This closes the underside of a drone's motor pod. The pod's position light must shine down through it, the speed controller's cooling air must leave by it, and so must any rain that falls in from above.

Measure from the pod's axis. The opening is round, 76 mm across and 2 mm deep, and the cover should lie flush in it. The pod has three bosses at radius 34 mm, at 0°, 120° and 240°, for 2.9 mm tapping screws put in from below. The light is a round board, 40 mm across and 1.6 mm thick, with two 2.4 mm holes at y ±15 mm. It needs about 6 mm of air between its lamps and the cover, and is fitted to the cover before the cover goes on.

There is no load but the downwash. 360 a year.

Clear PETG lets the light through and stands the damp. The cover is nearly flat, so it is printed lying on its outer face, with nothing that needs support.

The disc is 75.4 mm across, 0.3 mm clear of the opening all round, and 2 mm thick to lie flush. Three 3.2 mm holes pass the screws.

Two posts, 5.5 mm across and 6 mm high, carry the light board at the distance it needs. They have 1.75 mm pilot holes for small tapping screws.

Fifteen radial slots, each 12 × 3 mm, stand in three groups of five between the screws. Together they open about 510 mm² for the air. They begin 22.5 mm from the axis, outside the board, so the board doesn't cover them. The disc lies level with the pod's floor, so water finds the slots too.

CAD program (OpenSCAD, mm):

```openscad
// Pod cover. The light shines through it, and the controller's cooling air leaves by its slots.

$fn = 96;

cover_d = 75.4;
cover_thick = 2;
cover_screw_radius = 34;
cover_angles = [0, 120, 240];
light_pitch = 30;
light_post = 6;
eps = 0.01;

module slot_overall(length, width) {
    hull()
        for (side = [-1, 1])
            translate([side * (length - width) / 2, 0])
                circle(d = width);
}

module cover() {
    difference() {
        union() {
            cylinder(d = cover_d, h = cover_thick, $fn = 192);
            for (side = [-1, 1])
                translate([0, side * light_pitch / 2, 0])
                    cylinder(r = 2.75, h = cover_thick + light_post);
        }

        for (side = [-1, 1])
            translate([0, side * light_pitch / 2, cover_thick])
                cylinder(r = 0.875, h = light_post + eps);

        for (angle = cover_angles)
            rotate([0, 0, angle])
                translate([cover_screw_radius, 0, -eps])
                    cylinder(r = 1.6, h = cover_thick + 2 * eps);

        translate([0, 0, -eps])
            linear_extrude(height = cover_thick + 2 * eps)
                for (angle = cover_angles, k = [-2:2])
                    rotate(angle + 60 + 18 * k)
                        translate([28.5, 0])
                            slot_overall(12, 3);
    }
}

cover();
```
